Three gears, equally spaced round one 25-tooth pinion of module 1.25 and 20° pressure angle, each drive a crank at half the pinion's speed from 46.875 mm away. Each sits on a 20° involute shaft spline of 14 teeth, module 1.25, profile shift factor +0.8 and 19.9 mm outside diameter, between two 1.2 mm circlips whose inner faces are 6 mm apart, in an 80 mm pocket 17 mm deep. All three must carry their teeth in the same phase to the spline, must not rock on it, and must come off for service from one side only. The torque is 12 Nm rated and 30 Nm at start, at up to 2,000 r/min in grease, and 9,000 gears are made a year.

Half speed from 25 teeth means 50 teeth, and the gear is 65 mm across its tips. The rated tooth force is 12 / 0.03125 = 384 N. On a 7 mm face that gives 384 / (7 × 1.25 × 0.41) = 107 MPa at the root, and 270 MPa at start, which carburised 16MnCr5 carries.

Phase is the harder demand. Two reamed 5 mm holes locate the blank for both broach and hob, so spline and teeth are cut from the same reference. The teeth are 0.03 mm thin for backlash. The spline bore is cut 0.005 mm tight on the flanks, so the gear does not rock.

A recess 0.5 mm deep on each side brings the hub to the 6 mm between the circlips. Two M6 threads take a puller, because the pocket leaves no room to grip behind the gear.

The model, in build123d:

```python
"""Spur gear."""

import math
from build123d import *

MODULE, PRESSURE_ANGLE = 1.25, 20
GEAR_TEETH = 50
BACKLASH = 0.03
RIM_EDGE = 0.3
SPLINE_TEETH = 14
SPLINE_SHIFT = 0.8
SPLINE_PHASE = 180 / SPLINE_TEETH  # puts a tooth of the bore in line with a gear tooth, along x
GEAR_W = 7
GEAR_D = MODULE * (GEAR_TEETH + 2)
GEAR_RECESS_D, GEAR_RECESS = 30, 0.5
GEAR_BORE, GEAR_SPLINE_D, SPLINE_LEAD = 17.5, 20.3, 0.4
SPLINE_GRIP = 0.005  # gears and cranks are paired by size after hardening, 0 to 0.01 tight on the flanks; the circlips hold the gear
GEAR_HOLE_R, TIMING_HOLE = 19, 5
PULLER_D = 6
ABOVE = (0, 0, 1)


def polar(radius, angle):
    return radius * math.cos(math.radians(angle)), radius * math.sin(math.radians(angle))


def ring_of(radius, count, start=0):
    return [polar(radius, start + 360 * k / count) for k in range(count)]


PULLER_PLACES = ring_of(GEAR_HOLE_R, 2)
TIMING_PLACES = ring_of(GEAR_HOLE_R, 2, 90)


def at_height(places, z):
    return [(x, y, z) for x, y in places]


def from_below(places, z):
    return [Pos(x, y, z) * Rot(180, 0, 0) for x, y in places]


def turned(*corners):
    """A body of revolution about z, from the (radius, height) corners of its half section."""
    with BuildPart() as body:
        with BuildSketch(Plane.XZ):
            Polygon(*corners, align=None)
        revolve(axis=Axis.Z)
    return body.part


def flank(teeth, root_d, tip_d, shift=0.0, thinner=0.0, steps=5):
    """One involute flank from root to tip, as (radius, degrees from the middle of the tooth)."""
    pressure = math.radians(PRESSURE_ANGLE)
    base = MODULE * teeth / 2 * math.cos(pressure)
    at_base = (math.pi / 2 + 2 * shift * math.tan(pressure) - thinner / MODULE) / teeth + math.tan(pressure) - pressure
    radii = [(root_d + (tip_d - root_d) * k / (steps - 1)) / 2 for k in range(steps)]
    rolls = [math.acos(min(base / r, 1)) for r in radii]
    return [(r, math.degrees(at_base - math.tan(roll) + roll)) for r, roll in zip(radii, rolls)]


def all_round(pitch, count):
    """The face that count copies of one pitch of an outline close."""
    with BuildSketch() as face:
        with BuildLine():
            add([edge.rotate(Axis.Z, 360 * k / count) for k in range(count) for edge in pitch.edges()])
        make_face()
    return face.sketch


def toothed(teeth, side, phase=0.0):
    """The outline of a gear or spline with that flank; one tooth points along phase."""
    (root, root_half), (tip, tip_half) = side[0], side[-1]
    with BuildLine() as tooth:
        Spline(*[polar(r, phase - half) for r, half in side])
        CenterArc((0, 0), tip, phase - tip_half, 2 * tip_half)
        Spline(*[polar(r, phase + half) for r, half in reversed(side)])
        CenterArc((0, 0), root, phase + root_half, 360 / teeth - 2 * root_half)
    return all_round(tooth.line, teeth)


def root_d(teeth, shift=0.0):
    return MODULE * (teeth + 2 * shift - 2.5)


def spline_bore_flank():
    return flank(SPLINE_TEETH, GEAR_BORE, GEAR_SPLINE_D, SPLINE_SHIFT, SPLINE_GRIP)


teeth = toothed(GEAR_TEETH, flank(GEAR_TEETH, root_d(GEAR_TEETH), GEAR_D, thinner=BACKLASH))
bore = toothed(SPLINE_TEETH, spline_bore_flank(), SPLINE_PHASE)
recess = turned((0, 0), (GEAR_RECESS_D / 2, 0), (GEAR_RECESS_D / 2 - GEAR_RECESS, GEAR_RECESS), (GEAR_SPLINE_D / 2 + RIM_EDGE, GEAR_RECESS),
                (GEAR_BORE / 2 - RIM_EDGE, GEAR_RECESS + SPLINE_LEAD), (0, GEAR_RECESS + SPLINE_LEAD))  # with the spline's lead-in
with BuildPart() as gear:
    extrude(teeth, amount=GEAR_W, dir=ABOVE)
    extrude(bore, amount=GEAR_W, dir=ABOVE, mode=Mode.SUBTRACT)
    with Locations((0, 0, 0), *from_below([(0, 0)], GEAR_W)):
        add(recess, mode=Mode.SUBTRACT)
    with Locations(*at_height(TIMING_PLACES, GEAR_W)):
        Hole(TIMING_HOLE / 2)
    with Locations(*at_height(PULLER_PLACES, GEAR_W)):
        CounterSinkHole(PULLER_D / 2, PULLER_D / 2 + RIM_EDGE, counter_sink_angle=90)

result = gear.part
```
